The welded frame of a wet-process cabinet needs horizontal members that tie its posts together and hold the plastic skin.

- Fit between two posts, 50 mm square and 1,430 mm apart face to face, flush with their outer faces.
- Give two M6 threads for the skin, each 70 mm from a post and 25 mm behind the outer face. The screws reach about 10 mm into the member.
- Three members have these threads on top. The fourth closes the top of the frame: its threads face down, and a removable section of the cabinet rests flat on its upper face, with up to 1,500 N.
- A skin wall weighs up to 380 N. It stands on the lowest member's two points and one more on the next member.
- Cleanroom air, with occasional splashes of water.
- Four a machine, 120 a year.

A straight gap between two posts asks for a straight tube, sawn square and welded at both ends. I use 304, which stands the splashes, in 50 × 50 × 4 mm, so that it lies flush with the posts.

Bending is mild. The worst case is the removable section's 1,500 N, spread along the rail: 1,500 × 1,430/8 / 9,500 mm³ = 28 MPa. The thread matters more: nobody can hold a nut inside a closed tube, so M6 is tapped straight into the wall. At 1 mm pitch, 4 mm gives four turns; a 2 mm wall would give two.

Only one wall is tapped. Turned over, the same rail serves at the top of the frame, with its threads facing down and a plain face for the removable section. The holes lie 645 mm to either side of the middle, so the rail has no left or right end.

CAD program (FreeCAD, mm):

```python
"""Long rail."""

import FreeCAD as App
import Part
from FreeCAD import Vector

UP = Vector(0, 0, 1)
WIDTH = 1980
SKIN = 10
IN_X = WIDTH / 2 - SKIN
TUBE = (50, 50, 4)
BAR = TUBE[0]
POST_X = IN_X - BAR / 2
DIVIDE_X = 525
LONG = POST_X + DIVIDE_X - BAR
LONG_CLEATS = (-645, 645)


def rounded_bar(length, width, height, radius):
    """Bar along x, about its middle, with its long edges rounded."""
    bar = Part.makeBox(length, width, height, Vector(-length / 2, -width / 2, -height / 2))
    long_edges = [e for e in bar.Edges if e.BoundBox.XLength > length / 2]
    return bar.makeFillet(radius, long_edges)


def box_tube(length, section):
    """Rectangular tube along x, about its middle."""
    width, height, wall = section
    outer = rounded_bar(length, width, height, 2 * wall)
    inner = rounded_bar(length, width - 2 * wall, height - 2 * wall, wall)
    return outer.cut(inner)


def tap_wall(tube, section, side, points, d):
    """Tapped holes in one wall of a box tube, each at (along, across)."""
    width, height, wall = section
    holes = []
    for a, b in points:
        start = Vector(a, b, side.z * height / 2) if side.z else Vector(a, side.y * width / 2, b)
        holes.append(Part.makeCylinder(d / 2, 2 * wall, start, side * -1))
    return tube.cut(holes)


def make_long_rail():
    rail = box_tube(LONG, TUBE)
    return tap_wall(rail, TUBE, UP, [(x, 0) for x in LONG_CLEATS], 6)


result = make_long_rail()
Part.show(result)
```
